Needed: the rear wall of a motor module's frame, which also carries its connectors and cools two resistors. Positions are (x, h) from the axle's middle, in millimetres.

- Two side plates, 152 over their outsides, end in one plane from h -38 to 28. They have M3 threads at x ±73, h -14 and 20. An upright plate between them has an M4 thread at (32, -10).
- Two panel sockets have M16 x 1.5 threads 9 long and lock nuts 3 thick, 19 across flats.
- Two TO-247 resistors, 15.8 x 20.7 x 5, each need an M3 screw 5.3 from their lower end.
- Inside, an electronics case stands 1 mm from the wall between x -60 and 18, up to h 2.

On a long descent the resistors give off about 50 W for a minute. The air is dry and dusty.

The heat decides on solid aluminium. A 6061 plate of 152 x 64 x 4 mm weighs about 100 g and stores 90 J/K, so 50 W for 60 s warms it by 33 K even if nothing leaves it. A thin steel sheet would tie the frame as well but spread the heat poorly.

Everything on the inside has to sit above the case. The sockets are at x -24 and -54, h 14, so the corners of their nuts can come down to h 3. The resistor screws are at x -2 and 17, h 9, which puts the bodies' lower ends at h 3.7. The bodies then stand 3.2 mm apart.

The socket holes are threaded M16 x 1.5 and the resistor holes M3. With the nut on, 2 mm of each socket's thread remains. Five clearance holes tie the plate to the three uprights. Holes and threads are made in the vise, then the outline is milled.

The model, in CadQuery:

```python
"""Rear plate. Ties the three upright plates and carries the host's sockets and the resistors; y is up and z = 0 its inner face"""

import cadquery as cq

CLEAR = {3: 3.4, 4: 4.5, 5: 5.5, 8: 9, 12: 13.5}
OUTER_X = 76
PLATE_THIN = 6
EDGE_X = OUTER_X - PLATE_THIN / 2  # the line of the edge screws
FLOOR_H = -38
FRAME_SCREW = 3
REAR_SCREWS_H = (-14, 20)
REAR_THICK, REAR_PLATE_TOP = 4, 26
HOST_SOCKETS_X, HOST_SOCKET_H, HOST_THREAD = (-24, -54), 14, 16  # power, bus
INNER_X = 28
INNER_THICK = 8
INNER_MID = INNER_X + INNER_THICK / 2
INNER_SCREW = 4
INNER_REAR_H = -10
RESISTORS = [(-2, 9), (17, 9)]  # the chopper's and the stop's resistor: (x, h) of their screws in the rear plate, which cools them


def both_sides(x, ys):
    return [(side * x, y) for side in (-1, 1) for y in ys]


REAR_SCREWS = both_sides(EDGE_X, REAR_SCREWS_H)
HOST_SOCKETS = [(x, HOST_SOCKET_H) for x in HOST_SOCKETS_X]

plate = (
    cq.Workplane("XY")
    .workplane(offset=-REAR_THICK)
    .center(0, (FLOOR_H + REAR_PLATE_TOP) / 2)
    .rect(2 * OUTER_X, REAR_PLATE_TOP - FLOOR_H)
    .extrude(REAR_THICK)
)
for places, d in ((REAR_SCREWS, CLEAR[FRAME_SCREW]), ([(INNER_MID, INNER_REAR_H)], CLEAR[INNER_SCREW]), (HOST_SOCKETS, HOST_THREAD), (RESISTORS, FRAME_SCREW)):
    holes = cq.Workplane("XY").pushPoints(places).circle(d / 2).extrude(-REAR_THICK)
    plate = plate.cut(holes)

result = plate
```
